On the left flank of a pool robot, between its two wheels, a dark panel hides three cover screws and frames a distance sensor. Positions are from the ground midway between the axles, rearward and up. The screws are at (-84, 148), (5, 142) and (56, 85) mm, and the sensor's face fills -65 to -37 by 119.5 to 132.5 mm. The side cover will have a recess 2 mm deep to suit the panel's outline. Four openings in it, 6.4 mm wide, have a catching edge 10 mm behind the recess floor, at (-62, 153), (-20, 153), (32, 114) and (63, 58). It is on the upper side of the first two openings and on the lower side of the other two. The wheel openings have a radius of 81.7 mm about (±154, 87.5), and the belt runs above 167 and below 8 mm. A dealer must be able to take the panel off and refit it. It sees sun, chlorine and knocks; 20,000 a year.

ASA keeps its colour in sun, and moulding gives the show face and the fastenings in one shot. The panel is 2 mm thick, so it lies flush in the recess. It runs as a band along the top, over two of the screws, then sweeps down toward the rear wheel over the third. It measures about 226 x 156 mm.

The sensor's lower edge is only 0.5 mm above the band's edge. A closed window would leave a sliver there, so the window is a notch, open below, with 0.15 mm of play at each end.

Four snap arms, 6 mm wide and about 1.2 mm thick, reach the catching edges. Bending 0.7 mm over some 9 mm strains them by 1.5 x 1.3 x 0.7 / 9² = 1.7%. The barbs' holding faces slope by 45° from the panel's plane, so that it can be prised off to reach the screws. A slope of 30° would be too little: ASA on ASA has a friction coefficient of about 0.6 or more, and tan 30° is only 0.58, so the barbs could lock and the arms break. At 45° the tangent is 1, and the barbs slide free. Two slides in the mould free the barbs.

CAD program (FreeCAD, mm):

```python
"""Left accent."""

import math
import FreeCAD as App
import Part
from FreeCAD import Vector

HOOK_W, HOOK_T, BARB, BARB_RAMP = 6, 1.2, 0.75, 45  # the ramp lets the panel be prised off; at 30 it could lock by friction
OUT = Vector(1, 0, 0)
AXLE_Y, AXLE_Z = 154, 87.5
FLANK_X = 191.5
FLANK_Z = (8, 167)
FLANK_R = 81.7
ACCENT_T = 2
FLANK_END = [(112, 0), (117, 9)]  # the blunt corners between wheel and belt: y, and how far from the edge
ACCENT = [(-130, 119), (12, 119, 34), (44, 76, 150), (67, 31), (130, 2), (130, 100), (73, 100), (71, 112, 10), (3, 167, 30), (-30, 175), (-130, 175)]
EYE = (-65, -37, 119.5, 132.5)
ACCENT_HOOKS, HOOK_REACH, HOOK_ROOT = [(-62, 153, 90), (-20, 153, 90), (32, 114, -90), (63, 58, -90)], 10, 1


def block(x0, x1, y0, y1, z0, z1):
    return Part.makeBox(x1 - x0, y1 - y0, z1 - z0, Vector(x0, y0, z0))


def outline(corners, x):
    """The closed wire of lines and arcs through corners (y, z) or (y, z, radius) at x."""
    points = [Vector(x, c[0], c[1]) for c in corners]
    ends, arcs = [], []
    for k, c in enumerate(corners):
        at = points[k]
        r = c[2] if len(c) > 2 else 0
        if not r:
            ends.append((at, at))
            arcs.append(None)
            continue
        a = (at - points[k - 1]).normalize()
        b = (points[(k + 1) % len(points)] - at).normalize()
        half = a.getAngle(b) / 2
        run = r * math.tan(half)
        start, end = at - a * run, at + b * run
        middle = at + (b - a).normalize() * (r / math.cos(half) - r)
        ends.append((start, end))
        arcs.append(Part.Arc(start, middle, end).toShape())
    edges = []
    for k, arc in enumerate(arcs):
        if arc:
            edges.append(arc)
        edges.append(Part.LineSegment(ends[k][1], ends[(k + 1) % len(ends)][0]).toShape())
    return Part.Wire(edges)


def mirrored(half):
    """The corners of a half outline, and those of its other half."""
    return half + [(-y, z) for y, z in reversed(half)]


def slab(corners, x0, x1):
    """The outline at x0, carried to x1."""
    return Part.Face(outline(corners, x0)).extrude(Vector(x1 - x0, 0, 0))


def hook(at, turn, grip, stout):
    """A snap arm that hangs from the point. Its barb faces the turn's way and catches grip below; where no slide reaches, the arm is as stout as the barb."""
    root = [(BARB + 0.05, 0), (BARB, -stout), (0, -stout)]
    crest, tip = -grip - BARB * math.tan(math.radians(BARB_RAMP)), -grip - 2.8
    profile = [(-HOOK_T - 0.1, 0), *root, (0, -grip), (BARB, crest), (BARB, crest - 0.4), (-0.18, tip), (0.05 - HOOK_T, tip)]
    points = [Vector(v, u, -HOOK_W / 2) for u, v in profile]
    arm = Part.Face(Part.makePolygon(points + points[:1])).extrude(Vector(0, 0, HOOK_W))
    return arm.rotated(Vector(0, 0, 0), OUT, turn).translated(at)


def flank(x0, x1):
    """The space between the wheels and inside the belt, from x0 to x1."""
    (low, high), ((y0, _), (y1, cut)) = FLANK_Z, FLANK_END
    plan = mirrored([(y0, low), (y1 + 9, low + cut * 2.8), (y1 + 9, high - cut * 2.8), (y0, high)])
    space = slab(plan, x0, x1)
    for y in (-AXLE_Y, AXLE_Y):
        space = space.cut(Part.makeCylinder(FLANK_R, x1 - x0, Vector(x0, y, AXLE_Z), OUT))
    return space


bed = FLANK_X - ACCENT_T
accent = flank(bed, FLANK_X).common(slab(ACCENT, bed, FLANK_X))
accent = accent.common(block(0, 200, -200, FLANK_END[0][0] - 2, 0, 200))
accent = accent.cut(block(bed - 1, FLANK_X + 1, EYE[0] - 0.15, EYE[1] + 0.15, EYE[2] - 3, EYE[3] + 0.15))
accent = accent.fuse([hook(Vector(bed, y, z), turn, HOOK_REACH, HOOK_ROOT) for y, z, turn in ACCENT_HOOKS])

result = accent.removeSplitter()
Part.show(result)
```
